A trailing arm needs an upper seat for its spring damper. Two flat lugs, one on each side of the arm tube, hold the damper's pin between them. Design one lug; 40 are needed a year.

Datum: the arm's pivot, x along the tube (negative toward the wheel), y up.
- Tube: 40 mm high, 30 mm wide, centred on y = 0. M8 through-bolts at x = -80 and -160.
- Damper pin: 8 mm, at x = -127, y = 179.5.
- Load per lug: 1,300 N at the pin, toward the wheel and 35° upward. It pulses with every bump.
- The arm swings between two plates 45 mm apart, so each lug has 7.5 mm beside the tube, running clearance included.
- Sand and stones are thrown up from the wheel.

The pin stands far above its bolts, so this is a bracket in bending. A flat 5 mm plate of 6061-T6 keeps 2.5 mm of running clearance beside the swing plates.

The foot is 116 mm long, to take both bolts. The moment about them is about 185 N m, which over 80 mm gives 2,300 N each. Above the foot the plate tapers toward the pin, as the moment falls.

The worst place is where the foot's 30 mm fillet runs out, about 72 mm up. There the plate is 42 mm wide: 125 N m / (5 x 42² / 6) = 85 MPa, about a third of yield. The large radius keeps the pulsing load from starting a crack.

Laser cutting gives the outline. Bolt and pin holes are finished in a jig, so that the two lugs of a pair line up, and powder coat covers the plate.

The model, in CadQuery:

```python
"""Damper lug."""

import math
import cadquery as cq

PIVOT = (795, 445)
LUG_PLATE = 5
LUG_BOLTS = ((-80, 0), (-160, 0))
TUBE_DROOP = 3
HORN = (3, 84)
DAMPER_LONG = 165
DAMPER_SLANT = 32.5
PIN_HOLE = 8.1  # reamed for 8 mm shoulder screws


def sin(degrees):
    return math.sin(math.radians(degrees))


def cos(degrees):
    return math.cos(math.radians(degrees))


def turned_by(point, degrees):
    return (point[0] * cos(degrees) - point[1] * sin(degrees), point[0] * sin(degrees) + point[1] * cos(degrees))


def plus(a, b, times=1):
    return (a[0] + times * b[0], a[1] + times * b[1])


DAMPER_FOOT = plus(PIVOT, HORN)
DAMPER_HEAD = plus(DAMPER_FOOT, turned_by((-DAMPER_LONG, 0), -DAMPER_SLANT))
LUG_EYE = turned_by(plus(DAMPER_HEAD, PIVOT, -1), -TUBE_DROOP)


def plate(thickness, *corners):
    """A plate through corners (x, y, radius)."""
    body = cq.Workplane("XY").polyline([c[:2] for c in corners]).close().extrude(thickness)
    for cx, cy, radius in corners:
        body = body.edges(cq.selectors.NearestToPointSelector((cx, cy, thickness / 2))).fillet(radius)
    return body


x, y = LUG_EYE
lug = plate(LUG_PLATE, (-178, -16, 8), (-62, -16, 8), (-62, 24, 8), (-122, 52, 30), (x + 15.5, y + 15, 13), (x - 13, y + 15, 13))
lug = (
    lug.faces(">Z")
    .workplane(origin=(0, 0, 0))
    .pushPoints(LUG_BOLTS)
    .hole(2 * 4.1)
    .pushPoints([LUG_EYE])
    .hole(PIN_HOLE)
)

result = lug
```
